A palletizing robot's elbow torque is carried down to its turret by one link, which pushes or pulls with up to 85 kN. Its two pins are 1,220 mm apart; take the lower one as datum. Each passes a lug 68 mm wide and rounded to 60 mm radius. The lug widens away from its pin, and in the arm's end poses its flank crosses the link's outline up to 180 mm from the pin. On one side of the lug the pin has a 60 mm shank, 31 mm long, then a 104 mm flange with six M8 screws on an 84 mm circle. On the other side a 60 mm sleeve reaches out by 27 mm. In the arm's lowest pose a drum of 224 mm radius lies beside the link, in the same plane: its axis is 590 mm along and only 160 mm from the line through the pins. A cable conduit is clamped on the flange side at 365 and 895 mm, each time by two M8 screws 84 mm apart across the link. We need 400 a year.

A straight link would run into the drum, since 160 mm is less than its radius. So the link is bowed: its near edge lies 95 mm off the pins' line, which leaves 160 + 95 − 224 = 31 mm.

The bow costs bending. In the middle, 85 kN acts about 154 mm from the section's centre and gives 13 kN m. A closed box, 117 mm deep and 122 mm wide with 9 mm walls, takes that at about 130 MPa beside its core holes, axial load included. Common ductile iron yields at 250 MPa, and sand casting gives the hollow, curved shape at this volume.

Each end is a fork with a 76 mm gap, 4 mm free on either side of the lug. Both its walls are bored to 60 mm H7, for the pin's shank and for the sleeve. Cast holes of 56 mm open the box at both ends, to hold the core and let its sand out. Raised pads on the flange side take pins and conduit clamps, so little else is milled.

CAD program (build123d, mm):

```python
"""Rear link. The lower pin's axis is Z; X runs to the upper pin, and the link bows toward +Y, away from the drum.
Z runs toward the pins' flanges, and starts 116 mm outside the link's other face."""

import math
from dataclasses import dataclass
from functools import cache
from build123d import *

LOWER_ARM = 1220
DRAFT = 1.5
STOCK = 4
PILOT = 6.75
ROUGH_BREAK = 1
RIM = 3
POINT = 0.5 / math.tan(math.radians(59))  # length of a drill's point, in diameters
PITCH = {3: 0.5, 4: 0.7, 5: 0.8, 6: 1, 8: 1.25, 10: 1.5, 12: 1.75, 16: 2, 20: 2.5, 24: 3}
PIN_SHANK = 60
PIN_CIRCLE = 84
LINK_Z, LINK_FORK_Z = (112, 242), (139, 215)
LINK_WALL = 9
CLAMP_PITCH = 84


def polar(r, degrees, x=0.0, y=0.0):
    return x + r * math.cos(math.radians(degrees)), y + r * math.sin(math.radians(degrees))


def ring(circle, count, start=0.0):
    """Points evenly spaced on a bolt circle."""
    return [polar(circle / 2, start + 360 * k / count) for k in range(count)]


def top(z, x=0.0, y=0.0):
    """A face that looks along +Z."""
    return Plane((x, y, z), x_dir=(1, 0, 0), z_dir=(0, 0, 1))


def under(z, x=0.0, y=0.0):
    """A face that looks along -Z."""
    return Plane((x, y, z), x_dir=(1, 0, 0), z_dir=(0, 0, -1))


def corners(points):
    """The rolls of a belt for a polygon (x, y, corner radius) that runs anticlockwise."""
    rolls = []
    for before, (x, y, r), after in zip(points[-1:] + points[:-1], points, points[1:] + points[:1]):
        a, b = ((Vector(p[:2]) - Vector(x, y)).normalized() for p in (before, after))
        centre = Vector(x, y) + (a + b).normalized() * (r / math.sin(math.acos(a.dot(b)) / 2))
        rolls.append((centre.X, centre.Y, math.copysign(r, b.cross(a).Z)))
    return rolls


def oblong(x0, y0, x1, y1, r):
    return corners([(x0, y0, r), (x1, y0, r), (x1, y1, r), (x0, y1, r)])


def run_normal(a, ra, b, rb):
    """The angle, in radians, at which a belt's straight run from roll a to roll b looks outward."""
    return math.atan2((b - a).Y, (b - a).X) - math.acos((ra - rb) / (b - a).length)


def belt(rolls, inset=0.0):
    """The face inside a belt laid anticlockwise round rolls (x, y, r); a negative r presses it in from outside."""
    rolls = [(Vector(x, y), r - inset) for x, y, r in rolls]
    if len(rolls) == 1:
        return Face(Wire.make_circle(rolls[0][1], Plane(rolls[0][0])))
    runs, edges = [], []
    for (a, ra), (b, rb) in zip(rolls, rolls[1:] + rolls[:1]):
        turn = run_normal(a, ra, b, rb)
        out = Vector(math.cos(turn), math.sin(turn))
        runs.append((a + out * ra, b + out * rb))
    for (start, end), (following, _) in zip(runs, runs[1:] + runs[:1]):
        edges += [Edge.make_line(start, end), Edge.make_tangent_arc(end, end - start, following)]
    return Face(Wire(edges))


def slab(rolls, z0, z1, widest, edge=0.0, inset=0.0, widths=None, draft=DRAFT):
    """A cast body from z0 to z1, with draft both ways from z = widest and its far edges rounded. widths: its outline in X and Z, as corners."""
    levels = sorted({z0, widest, z1})
    body = Solid.make_loft([belt(rolls, inset + abs(z - widest) * math.tan(math.radians(draft))).outer_wire().moved(Pos(0, 0, z)) for z in levels], ruled=True)
    if widths:
        body = body.intersect(Solid.extrude(Plane.XZ.offset(-1000) * belt(corners(widths)), (0, -2000, 0))).solid()
    if edge:
        walls = [f for f in body.faces() if any(abs(v.Z - widest) < 1e-4 for v in f.vertices())]
        rims = {e for f in walls for e in f.edges() if all(abs(v.Z - widest) > 1e-4 for v in e.vertices())}
        body = body.fillet(edge, sorted(rims, key=lambda e: tuple(e.center())))
    return body


def hollow_out(casting, sand, edge=RIM):
    """Takes the sand of a pocket or window out of the casting that is being built, and rounds its rim."""
    add(sand, mode=Mode.SUBTRACT)
    fillet(casting.edges(Select.NEW), edge)


def half_section(points):
    """A sketch to revolve about Z, from (diameter, z)."""
    return Face(Wire.make_polygon([(d / 2, 0, z) for d, z in points]))


class Round:
    """A feature that is its section, turned about its axis."""

    def cutter(self):
        return Solid.revolve(half_section(self.section()), 360, Axis.Z)


@dataclass
class Facing(Round):
    """A round face, cut down to the plane on; open: a hole that is in its middle already."""
    name: str
    on: Plane
    d: float
    open: float = 0
    stock: float = STOCK
    walled: bool = False
    at: tuple = ((0, 0),)

    def section(self):
        return [(0, 0), (self.d, 0), (self.d, self.stock + 1), (0, self.stock + 1)]


@dataclass
class Bore(Round):
    """A round seat sunk into the plane on; lead: the chamfer at its mouth; fit: it is finished to H7; back: it is cut through the hole, from the other side."""
    name: str
    on: Plane
    d: float
    depth: float
    open: float = 0
    lead: float = 0
    fit: bool = False
    back: bool = False
    at: tuple = ((0, 0),)

    def section(self):
        mouth = [(self.d, -self.lead)] if self.lead else []
        return [(0, -self.depth), (self.d, -self.depth), *mouth, (self.d + 2 * self.lead + (1 if self.lead else 0), 0.5), (0, 0.5)]


@dataclass
class Slot:
    """A slot along Y of the plane on, open at both ends."""
    name: str
    on: Plane
    width: float
    length: float
    depth: float
    at: tuple = ((0, 0),)

    def cutter(self):
        return Solid.extrude(Face.make_rect(self.width, self.length), (0, 0, -self.depth))


@dataclass
class EdgeBreak:
    """A chamfer along a rim of lines and arcs in the plane on; the metal lies to its left (side 1) or to its right (-1)."""
    name: str
    on: Plane
    rim: Wire
    size: float
    side: int = 1
    at: tuple = ((0, 0),)

    def cutter(self):
        start, out = self.rim @ 0, (self.rim % 0).cross(Vector(0, 0, self.side))
        section = [start + out * x + Vector(0, 0, z) for x, z in ((-self.size - 0.5, 0.5), (0.5, -self.size - 0.5), (0.5, 0.5))]
        return Solid.sweep(Face(Wire.make_polygon(section)), self.rim)


@dataclass
class Drilled(Round):
    """Holes of full diameter to depth, with the drill's point beyond; reamed if fit."""
    name: str
    on: Plane
    at: list
    d: float
    depth: float
    fit: bool = False

    def section(self):
        return [(0, -self.depth - POINT * self.d), (self.d, -self.depth), (self.d, 0.5), (0, 0.5)]


@dataclass
class Tapped(Round):
    """Metric threads to depth, coarse unless a fine pitch is given; the tap drill goes three pitches further."""
    name: str
    on: Plane
    at: list
    d: float
    depth: float
    fine: float = 0

    @property
    def pitch(self):
        return self.fine or PITCH[self.d]

    def section(self):
        drill, end = self.d - self.pitch, self.depth + 3 * self.pitch
        return [(0, -end - POINT * drill), (drill, -end), (drill, -self.depth), (self.d, -self.depth), (self.d, 0.5), (0, 0.5)]


def pad_rim(rolls, high):
    """The outline of a cast pad that is faced so high above its widest line."""
    return belt(rolls, high * math.tan(math.radians(DRAFT))).outer_wire()


def run_out(rim):
    """A stretch of a rim, with an arc at each end on which the chamfer runs out into the air."""
    lead = JernArc(rim @ 0, -(rim % 0), 6, 45)
    return Wire([Edge.make_three_point_arc(lead @ 1, lead @ 0.5, lead @ 0), *rim.edges(), JernArc(rim @ 1, rim % 1, 6, -45).edge()])


def tooling_holes(points, *walls):
    """Holes along Z through the walls (outer z, inner z), for the screws that hold a casting on the mill's table"""
    return [Drilled("tooling holes", top(a) if a > b else under(a), [(x, y if a > b else -y) for x, y in points], PILOT, abs(a - b)) for a, b in walls]


def machine(features):
    """Cuts the features out of the part that is being built."""
    cutters = [feature.cutter().moved(feature.on.location * Pos(x, y)) for feature in features for x, y in feature.at]
    if cutters:
        add(cutters, mode=Mode.SUBTRACT)


CLAMP_HOLES = Bore("screws", top(10), 9, 10, at=[(0, -CLAMP_PITCH / 2), (0, CLAMP_PITCH / 2)])


def machined(casting, features, *rooms):
    """A casting, less the rooms that its cores leave, with its machined features."""
    with BuildPart() as piece:
        add(casting, clean=False)
        for room in rooms:
            add(room, mode=Mode.SUBTRACT, clean=False)
        machine(features)
    return piece.part


CLAMP_PAD = oblong(-17, -56, 17, 56, 12)


def pin_seat(on, depth, count):
    """The bore and the threads for a flanged pin."""
    return [Bore("pin bore", on, PIN_SHANK, depth, lead=1, fit=True), Tapped("pin screws", on, ring(PIN_CIRCLE, count), 8, 18)]


def clamp_pad(on, height):
    return on.offset(STOCK) * slab(CLAMP_PAD, -height, 0, -height)


LINK_MID, LINK_BACK, LINK_BELLY, LINK_EYE = sum(LINK_Z) / 2, 212, 95, 64
LINK_SIDE = [(0, 0, LINK_EYE), (330, LINK_BELLY - 300, -300), (890, LINK_BELLY - 300, -300), (LOWER_ARM, 0, LINK_EYE), (1160, LINK_BACK - 20, 20), (95, LINK_BACK - 20, 20)]
LINK_FORKS = (corners([(-110, -110, 10), (400, -110, 10), (235, 90, 60), (45, 255, 10), (-110, 255, 10)]),
              corners([(800, -110, 10), (1330, -110, 10), (1330, 255, 10), (1215, 255, 10), (1030, 88, 60)]))
LINK_HOLES, LINK_HOLE = [(292, 155), (967, 158)], 56
LINK_CLAMPS = (top(LINK_Z[1], 365, 153), top(LINK_Z[1], 895, 153))
LINK_FEATURES = [feature for x in (0, LOWER_ARM) for feature in (
    Facing("pin pad", top(LINK_Z[1], x), 124),
    *pin_seat(top(LINK_Z[1], x), 29, 6),
    Bore("sleeve bore", under(LINK_Z[0] + STOCK, x), PIN_SHANK, 25, lead=1, fit=True))]
LINK_FEATURES += [feature for on in LINK_CLAMPS for feature in (Slot("clamp pad", on.offset(STOCK + 1), 35, 116, STOCK + 1), Tapped("clamp screws", on, CLAMP_HOLES.at, 8, 16))]  # a straight pass spares the rim
LINK_PAD, LINK_PAD_ROOTS = [(0, 0, 54)], (6, 11)  # of the pins' and the clamps' pads, whose chamfers stop short of the raised rim
LINK_FEATURES += [EdgeBreak("pin pad", top(LINK_Z[1], x).rotated((0, 0, turn)), run_out(pad_rim(LINK_PAD, LINK_PAD_ROOTS[0]).edge().trim(0.13, 0.87)), ROUGH_BREAK) for x, turn in ((0, -15), (LOWER_ARM, 195))]
LINK_FEATURES += [EdgeBreak("clamp pad", on, run_out(pad_rim(CLAMP_PAD, LINK_PAD_ROOTS[1]).trim(0.195, 0.84)), ROUGH_BREAK) for on in LINK_CLAMPS]
LINK_FEATURES += tooling_holes([(225, 185), (520, 155), (740, 155), (1040, 185)], (LINK_Z[1], 222), (LINK_Z[0], 132))


@cache
def rear_link_casting():
    with BuildPart() as casting:
        add(slab(LINK_SIDE, LINK_Z[0] + STOCK, LINK_Z[1] - STOCK, LINK_MID, 8))
        for rolls in LINK_FORKS:
            hollow_out(casting, slab(rolls, *LINK_FORK_Z, LINK_MID, 4))
        belly = [(x, y) for x, y, _ in LINK_SIDE[1:3]]
        rim = [(25, -25, 9), *[(x, y, -311) for x, y in belly], (LOWER_ARM - 25, -25, 9), *[(x, y, 329) for x, y in belly[::-1]]]
        add(slab(rim, LINK_Z[1] - 8, LINK_Z[1] + 3, LINK_Z[1] - 8, 4))  # raised rim along the belly
        for x in (0, LOWER_ARM):
            add(top(LINK_Z[1], x) * slab(LINK_PAD, -LINK_PAD_ROOTS[0], STOCK, -LINK_PAD_ROOTS[0]))
        for on in LINK_CLAMPS:
            add(clamp_pad(on, LINK_PAD_ROOTS[1] + STOCK))
    return casting.part


@cache
def rear_link_room():
    with BuildPart() as room:
        add(slab(corners([(255, LINK_BELLY, 24), (1005, LINK_BELLY, 24), (1120, LINK_BACK, 18), (150, LINK_BACK, 18)]), LINK_Z[0] + STOCK + LINK_WALL, LINK_Z[1] - STOCK - LINK_WALL, LINK_MID, 5, LINK_WALL))
        for x, y in LINK_HOLES:
            add(slab([(x, y, LINK_HOLE / 2 + 1.5)], LINK_Z[0] - 30, LINK_Z[1] + 30, LINK_MID))
    return room.part


result = machined(rear_link_casting(), LINK_FEATURES, rear_link_room())
```
